People near a robot arm must see its state from all sides, and the joint where the light comes out has to stay dustproof and splashproof (IP54). The light leaves through a gap between two flat aluminium faces, both 84 mm across. Four steel spacers, 6 mm across on a 61 mm circle, hold the gap at 2.5 mm and take all the screw load. LEDs sit inside, on a board 51 mm across. What fills the gap must spread their light so that single LEDs don't show, and seal it. Yearly need: 500.

One translucent silicone ring can both spread the light and seal the gap. It is cut from flat sheet with a steel-rule die, which costs far less than a mould at 500 a year.

The sheet is 3 mm thick, so the 2.5 mm gap squeezes it by 17%. The spacers stop the screws from crushing it further. The inside is 67 mm, just touching the outer sides of the four spacers, so they centre the ring and it needs no holes. The outside is 83.2 mm. That leaves a band 8.1 mm wide, long enough for the light to blend on its way out.

Silicone keeps its volume, so the squeeze makes the band about 1.6 mm wider, or 0.8 mm on each side. The outer edge starts 0.4 mm inside the aluminium and ends slightly proud of it.

CAD program (build123d, mm):

```python
"""Light ring. Translucent silicone: it spreads the LEDs' light, and seals the tool end."""

from types import SimpleNamespace
from build123d import *

SEAM_GAP = 0.5  # between a socket's end and its neighbour
STACK_FOOT = -8.5  # the stator's iron stands here
PLATE_THICK = 11
PLATE_SPIGOT = 3
WHEEL_DROP = 3.5  # the shaft's end, below the deck
TRACK_RISE = 8.5  # the encoder tracks, above the deck
RING_HUB = 5
TUBE_RISE = TRACK_RISE + RING_HUB


def joint_size(**sizes):
    j = SimpleNamespace(**sizes)
    j.r = j.d / 2
    j.front = -j.out + SEAM_GAP  # the housing's front face
    j.root = j.port - j.band  # where the port's lip begins
    j.lip_r = j.r - j.band_thick
    j.spigot_r = j.socket_r - j.seam_play / 2
    j.face = -j.out - 1.5  # the reducer's output face
    j.seat = j.face + j.flange_at + j.flange_thick  # the shoulder that carries the reducer
    j.ledge = j.deck - PLATE_THICK
    j.rear_bearing = j.ledge - PLATE_SPIGOT
    j.shaft_end = j.deck - WHEEL_DROP
    j.stack_top = STACK_FOOT + j.stack
    j.web_back = j.face - j.web
    j.recess_r = j.pin_r - 1.5
    j.back = -j.out - j.band  # the output flange's back
    j.tube_top = j.deck + TUBE_RISE
    j.wire_x = j.room_r - j.wire_inset
    return j


SMALL = joint_size(  # J4 to J6
    name="Small", d=84, out=60, port=57.5, top=56, rim=34, slant=15, cap_wall=2, blend=13,
    band=8, band_thick=1.5, socket_r=37, seam_play=0.07, shoulder_r=34.5, seam_screw=(3, 8), seam_count=8, seam_row=4.3, seam_dowel=(3, 6),
    gear=14, gear_d=73, gear_body_d=56, output_d=39, gear_bore=11, race=14, flange_at=20, flange_thick=7, tilt=41,
    spline_d=50, cup_d=36, gear_length=34, cam=(6, 5), gear_screw=(4, 16), gear_circle=32.5, gear_count=6,
    web=4.5, web_r=27, output_screw=(4, 12), output_circle=12.5, output_count=6, output_dowel=(3, 8), face_ring=15,
    bearing=(25, 37), bearing_name="BEARING 6805", seal_d=32, shaft_bore=13, shaft_screw=(2.5, 10), shaft_circle=10.25, nose=-30,
    stator_d=60, stator_bore=39, stack=9, winding=4, winding_d=55.5, magnet_bore=28,
    deck=21, room_r=38.5, fold=3, plate_screw=(3, 20), plate_circle=34, plate_first=85, standoff_r=32, standoff_first=35, post_r=34.8, post_first=60, cap_screw=8,
    pin_r=28, brake_angle=120, brake_side=-1, hub_r=13.5, slip_r=18.5, slip_newtons=25, wheel_screw=(2.5, 16), spokes=3, motor_track=(16, 20.5), output_track=(10, 15),
    tube=(10, 8), tube_head=(16, 13), tube_bearing=("6700", 15), board_r=37, notch_x=28, channel=12.5, wire_inset=2.7, turn_r=7.2, anchor_r=30,
    terminal_pitch=3.5, bus_plug=(24.5, -18.5, 36),
    rated=14, peak=36, speed=360,
    motor="frameless servo motor 60 x 9, 48 V 150 W, 0.24 N m at 6000 rpm, 12 slots 10 poles, with thermistor",
    grams=dict(outer=170, inner=85, spline=50, cup=18, cam=37, stator=115, magnet=35, bearing=11, tube_bearing=2, motor_ring=12, output_ring=10))
LIGHT_SHEET = 3
RING_SPACER = 6
TOOL_CIRCLE = 30.5
LIGHT_RADII = SMALL.r - 0.4, TOOL_CIRCLE + RING_SPACER / 2

with BuildPart() as part:
    with BuildSketch():
        Circle(LIGHT_RADII[0])
        Circle(LIGHT_RADII[1], mode=Mode.SUBTRACT)
    extrude(amount=LIGHT_SHEET)

result = part.part
```
